Two long walls close a battery drawer that holds 24 lead cells, each 330 tall, in eight rows at a pitch of 159. Heights count from the top of the drawer's floor, which is 1,292 long. The end walls, 10 thick, stand between these two walls, and an insulating lid lies on top at 362. A runner bar of 70 x 30 is welded along the outside, centred at 139, and each wall passes half of the drawer's 680 kg to it. The cells give off gas while charging, and the two walls together must let in at least 122 cm2 of air at the cells' tops. Eighty are needed a year.

Air decides this part more than load does. The half weight, 3.3 kN, goes into a weld 1,292 long, which sees under 3 N/mm on average. So 4 mm of S235 is ample and keeps the drawer light.

The wall is a plain rectangle, 1,292 x 362. It covers the edges of both end walls and reaches the lid.

Eight slots, one for each row of cells, are 120 x 10 with round ends. That is 11.8 cm2 each and 188 cm2 over both walls, against the 122 asked. They are centred at 338, so their lower edges are 3 above the cells: air sweeps across the tops and no cell blocks a slot. Between slots 39 remains, and above them 19, which keeps the upper edge straight under the lid. Laser cutting makes outline and slots in one go.

CAD program (FreeCAD, mm):

```python
"""Tray side."""

import FreeCAD as App
import Part
from FreeCAD import Vector

CELL, COLUMNS, ROWS = (171, 151, 330), 3, 8
BAND_T = 4
CELL_X, CELL_Y = CELL[0] + 2 * BAND_T, CELL[1] + 2 * BAND_T
TRAY_SIDE_T = 4
TRAY_END_T = 10
TRAY_WALL = 362
TRAY_INSIDE = (COLUMNS * CELL_X, ROWS * CELL_Y)
TRAY_L = TRAY_INSIDE[1] + 2 * TRAY_END_T
TRAY_INLET = (120, 10)
TRAY_INLET_UP = CELL[2] + 8
CELL_YS = [(k - (ROWS - 1) / 2) * CELL_Y for k in range(ROWS)]


def slot(x, y, length, width, z, height):
    """A slot with round ends, its overall length along x, centred on (x, y)."""
    r = width / 2
    a = length / 2 - r
    wire = Part.Wire([
        Part.LineSegment(Vector(x - a, y - r, z), Vector(x + a, y - r, z)).toShape(),
        Part.Arc(Vector(x + a, y - r, z), Vector(x + a + r, y, z), Vector(x + a, y + r, z)).toShape(),
        Part.LineSegment(Vector(x + a, y + r, z), Vector(x - a, y + r, z)).toShape(),
        Part.Arc(Vector(x - a, y + r, z), Vector(x - a - r, y, z), Vector(x - a, y - r, z)).toShape(),
    ])
    return Part.Face(wire).extrude(Vector(0, 0, height))


side = Part.makeBox(TRAY_L, TRAY_WALL, TRAY_SIDE_T, Vector(-TRAY_L / 2, 0, -TRAY_SIDE_T / 2))
inlets = [slot(y, TRAY_INLET_UP, *TRAY_INLET, -TRAY_SIDE_T, 2 * TRAY_SIDE_T) for y in CELL_YS]
side = side.cut(Part.makeCompound(inlets))

result = side
Part.show(result)
```
